Needed: 15,000 a year of a conductor that carries 60 A from a bus-bar jaw, round an insulating block, to a switch. Datum: the upper of two M4 screws, on the block's flat back; x runs down toward the jaw, z forward.

- Screws at x = 0 and 16. The block's lower edge is at x = 25. Cheeks 13 mm apart stand either side from x = 3 to 23.
- A steel plate backs the conductor up to x = 25.
- Jaw: a copper U opening forward. Its root has a 13 mm flat inside, at z = 15, and 3.2 mm holes at x = 36.75 and 45.25. It spans x = 32.25 to 49.75 and is bolted from behind; nothing may stand up inside it.
- Switch: M6 terminal at x = -47.9, 20.3 mm to the left seen from the front; it takes a lug whose front face is at z = -55.
- An earthed wall at z = 17 ends at x = 13; keep 12.7 mm of air.
- Push on the jaw: 60 N backward at x = 41.
- Resistance, jaw to terminal: 0.15 milliohm at most, cold.

Resistance picks the metal. A strip of 12.7 x 2 mm copper about 160 mm long has 0.11 milliohm; brass would have more than three times that. I take it hard-rolled, yield 250 MPa, because the jaw's push bends it: 60 x 16 / 8.47 = 113 MPa where the backing plate ends.

One progressive die pierces and bends the whole conductor, so it keeps one thickness and every bend has a 2 mm inside radius. The foot fits the cheeks with 0.3 mm of play. It rises 2 mm clear of the block's edge and ends in a tongue at z = 15 to 17, whose bend stays about 14 mm from the wall.

The tongue has two 3 mm holes for clinch studs with flush heads, so the inside of the jaw stays clear.

To reach the switch, the leg is turned 23 degrees about the upper screw, with its 6.4 mm hole 52 mm out: 47.9 mm up and 20.3 mm across. Silver plating protects the two bolted joints.

The model, in FreeCAD:

```python
"""Strap. Tongue, foot, leg and terminal in one strip. Origin: on the block's seat, at the upper screw."""

import math

import FreeCAD as App
import Part
from FreeCAD import Vector

BLOCK_W = 44
BLOCK_T = 17
SCREW_X = (19, 35)
STRAP_W, STRAP_T, STRAP_R, CORNER_R = 12.7, 2, 2, 1
SKEW = 23  # leg and terminal are turned by this about the upper screw, alike on all poles
LEG_OFFSET, LEG_H = 12, 55  # upper screw to the leg's outer face; seat to the terminal's face
TERMINAL_L, TERMINAL_EDGE = 48, 8
TERMINAL_HOLE = 6.4  # the hole of a lug M6; bolted to the box's switch, the terminal braces the leg against fault forces
RISER_GAP = 2  # the foot climbs the block's lower edge to its tongue at this distance
FOOT_HOLE = 4.3
JAW_X = 60
JAW_W = 17.5
STUD_X = (-4.25, 4.25)
STUD_D = 3
BEND_OUT = STRAP_R + STRAP_T
RISER_X = BLOCK_W + RISER_GAP
FOOT_L = RISER_X - STRAP_R - SCREW_X[0]
FOOT_SCREWS = [Vector(x - SCREW_X[0], 0, 0) for x in SCREW_X]
FOOT_RUNS = [
    (FOOT_L, 90, STRAP_R),
    (BLOCK_T - STRAP_R - BEND_OUT, -90, STRAP_R),
    (JAW_X + JAW_W / 2 - RISER_X - BEND_OUT, 0, 0),
]
LEG_RUNS = [
    (LEG_OFFSET - BEND_OUT, -90, STRAP_R),
    (LEG_H - BEND_OUT - STRAP_R, 90, STRAP_R),
    (TERMINAL_L - STRAP_R, 0, 0),
]
UP = Vector(0, 0, 1)


def strip_section(runs, t, floor):
    """Side view of a bent strip that starts along +x with its underside at z = floor."""
    at, way = Vector(0, 0, floor + t / 2), Vector(1, 0, 0)
    sides = (-t / 2, t / 2)
    edges = [Part.LineSegment(Vector(0, 0, floor), Vector(0, 0, floor + t)).toShape()]
    for straight, angle, radius in runs:
        across = Vector(-way.z, 0, way.x)
        end = at + way * straight
        for s in sides:
            edges.append(Part.LineSegment(at + across * s, end + across * s).toShape())
        at = end
        if angle:
            centre = at + across * math.copysign(radius + t / 2, angle)
            half = App.Rotation(Vector(0, -1, 0), angle / 2)
            full = App.Rotation(Vector(0, -1, 0), angle)
            for s in sides:
                arm = at + across * s - centre
                arc = Part.Arc(centre + arm, centre + half.multVec(arm), centre + full.multVec(arm))
                edges.append(arc.toShape())
            at, way = centre + full.multVec(at - centre), full.multVec(way)
    across = Vector(-way.z, 0, way.x)
    edges.append(Part.LineSegment(at - across * (t / 2), at + across * (t / 2)).toShape())
    return Part.Face(Part.Wire(Part.sortEdges(edges)[0]))


def strip(runs):
    """Bent strip along +x, centred on y = 0, with its first run's top at z = 0."""
    section = strip_section(runs, STRAP_T, -STRAP_T)
    section.translate(Vector(0, -STRAP_W / 2, 0))
    return section.extrude(Vector(0, STRAP_W, 0))


def bore(at, diameter):
    """Drill along z through the whole height of the strap."""
    bottom = -LEG_H - 2 * STRAP_T
    return Part.makeCylinder(diameter / 2, BLOCK_T + STRAP_T - bottom, at + UP * bottom)


to_leg = 180 + SKEW
foot = strip(FOOT_RUNS)
leg = strip(LEG_RUNS).rotated(Vector(0, 0, 0), UP, to_leg)
eye = Part.makeCylinder(STRAP_W / 2, STRAP_T, Vector(0, 0, -STRAP_T))
strap = foot.fuse(leg).removeSplitter().fuse(eye).removeSplitter()

upright = [e for e in strap.Edges if abs(abs(e.Vertexes[0].Z - e.Vertexes[-1].Z) - e.Length) < 1e-6]
corners = sorted(upright, key=lambda e: e.CenterOfMass.x)
strap = strap.makeFillet(CORNER_R, corners[:2] + corners[-2:])

holes = [bore(at, FOOT_HOLE) for at in FOOT_SCREWS]
holes += [bore(Vector(JAW_X + x - SCREW_X[0], 0, 0), STUD_D) for x in STUD_X]
terminal_at = App.Rotation(UP, to_leg).multVec(Vector(LEG_OFFSET + TERMINAL_L - TERMINAL_EDGE, 0, 0))
holes.append(bore(terminal_at, TERMINAL_HOLE))
for hole in holes:
    strap = strap.cut(hole)

result = strap
Part.show(result)
```
